Turning the 82 mm handwheel of a height gauge must raise its slider along a fixed rack, 300 mm in at most 12 turns, and this part links the two. Measured from the slider's back face, it runs in a 6 mm bearing that reaches from 10.5 mm in front to 7 mm behind; the wheel's hub, bored 6 mm, follows from 7.1 to 21.1 mm behind, with an M3 set screw at 17.6 mm. The rack, module 0.5 and 20 degrees, has its middle 14 mm in front of the back face and its pitch line 5 mm from the shaft's axis, and a plate closes the space 22 mm in front. Five newtons at the rim give 205 N mm, or 41 N at the teeth, which are open to oil and fine chips; 3,000 a year.

A pitch radius of 5 mm at module 0.5 means 20 teeth. One turn then moves the slider π x 10 = 31.4 mm, and 300 mm takes 9.6 turns.

Pinion and shaft are one piece, so no joint between them can slip. The shaft goes in from the front, where the 11 mm pinion is too big for the bearing and forms its shoulder. The teeth are 6.5 mm wide and cover nearly the whole width of the rack, while staying 5 mm clear of the plate.

The journal is 5.97 mm, with 0.03 mm of play in the bearing. From a groove 1 mm wide behind the pinion it runs back 30.5 mm to the end of the hub, and a flat 7 mm long, 2.5 mm from the axis, takes the set screw and so the wheel's torque.

Strength is not the limit, as 205 N mm gives the shaft less than 10 MPa in shear, even at the flat. Wear from chips is, so stainless 420 is turned, hobbed and hardened to 50 HRC, and the journal is ground afterwards. A grinding wheel cannot cut a sharp corner between journal and pinion, and the radius it leaves would foul the square edge of the bearing's bore, which clears the journal by only 0.015 mm a side. The groove, 5.5 mm in diameter, lets the wheel run out there, and the shear in it is still only 6.3 MPa.

The part in FreeCAD (millimetres):

```python
"""Drive shaft. The origin is the pinion's front end, 17 mm in front of the slider's back face, and z runs to the rear."""

import FreeCAD as App
import Part
from FreeCAD import Vector
from math import acos, cos, degrees, pi, radians, sin, tan

PLAY = 0.03
KNURL = 0.08
EDGE = 0.2
RACK_M = 0.5
BACKLASH = 0.03
DRIVE_TEETH, DRIVE_W, SHAFT_D, SHAFT_FLAT = 20, 6.5, 6, 2.5
BEARING_IN = 10.5
HUB_D = 12
SHAFT_END = 21
HUB = [(HUB_D + KNURL, 7), (14, 7)]
GROOVE = (5.5, 1)  # the grinding wheel runs out here
DRIVE_SHAFT = [(RACK_M * (DRIVE_TEETH + 2), DRIVE_W), GROOVE, (SHAFT_D - PLAY, BEARING_IN + SHAFT_END - GROOVE[1])]
AXIS = Vector(0, 0, 1)


def polar(r, angle):
    return Vector(r * cos(radians(angle)), r * sin(radians(angle)), 0)


def length(steps):
    return sum(l for _, l in steps)


def flank(steps, start=0, edge=EDGE):
    """The (radius, z) corners of a stepped round piece, its outer edges chamfered."""
    radii, z, points = [0, *(d / 2 for d, _ in steps), 0], start, []
    for before, r, after, (_, l) in zip(radii, radii[1:], radii[2:], steps):
        points += [(r - edge, z), (r, z + edge)] if r - before > edge else [(r, z)]
        z += l
        points += [(r, z - edge), (r - edge, z)] if r - after > edge else [(r, z)]
    return points


def section(points):
    corners = [Vector(x, 0, z) for x, z in points]
    return Part.Face(Part.makePolygon(corners + corners[:1]))


def stepped(steps, start=0, edge=EDGE):
    return section([(0, start), *flank(steps, start, edge), (0, start + length(steps))])


def teeth(module, count, backlash=BACKLASH):
    """A 20 degree involute wheel, one tooth on +x."""
    pitch, pressure = module * count / 2, radians(20)
    base, root, tip = pitch * cos(pressure), pitch - 1.25 * module, pitch + module
    half = lambda r: degrees((pi * module / 2 - backlash) / (2 * pitch) + tan(pressure) - pressure - tan(acos(base / r)) + acos(base / r))
    low, out = max(base, root), tip + 0.1 * module
    foot = half(low) * (1.15 if low > root else 1)
    edges = []
    for at in (360 * k / count for k in range(count)):
        for side in (-1, 1):
            edges.append(Part.Arc(*[polar(r, at + side * half(r)) for r in (low, pitch, out)]).toShape())
            if low > root:
                edges.append(Part.makeLine(polar(root, at + side * foot), polar(low, at + side * half(low))))
        edges.append(Part.makeLine(polar(out, at - half(out)), polar(out, at + half(out))))
        edges.append(Part.makeLine(polar(root, at + foot), polar(root, at + 360 / count - foot)))
    return Part.Face(Part.Wire(Part.sortEdges(edges)[0]))


def pinion(steps, module, count):
    """A stepped blank with teeth cut in its largest step."""
    # the blank is turned half a tooth, so that its seam falls in a gap
    blank = stepped(steps).revolve(Vector(0, 0, 0), AXIS, 360).rotated(Vector(0, 0, 0), AXIS, 180 / count)
    return blank.common(teeth(module, count).extrude(AXIS * length(steps)))


flat = Part.makeBox(2, SHAFT_D, HUB[1][1], Vector(-SHAFT_FLAT - 2, -SHAFT_D / 2, length(DRIVE_SHAFT) - HUB[1][1]))

result = pinion(DRIVE_SHAFT, RACK_M, DRIVE_TEETH).cut(flat)
Part.show(result)
```
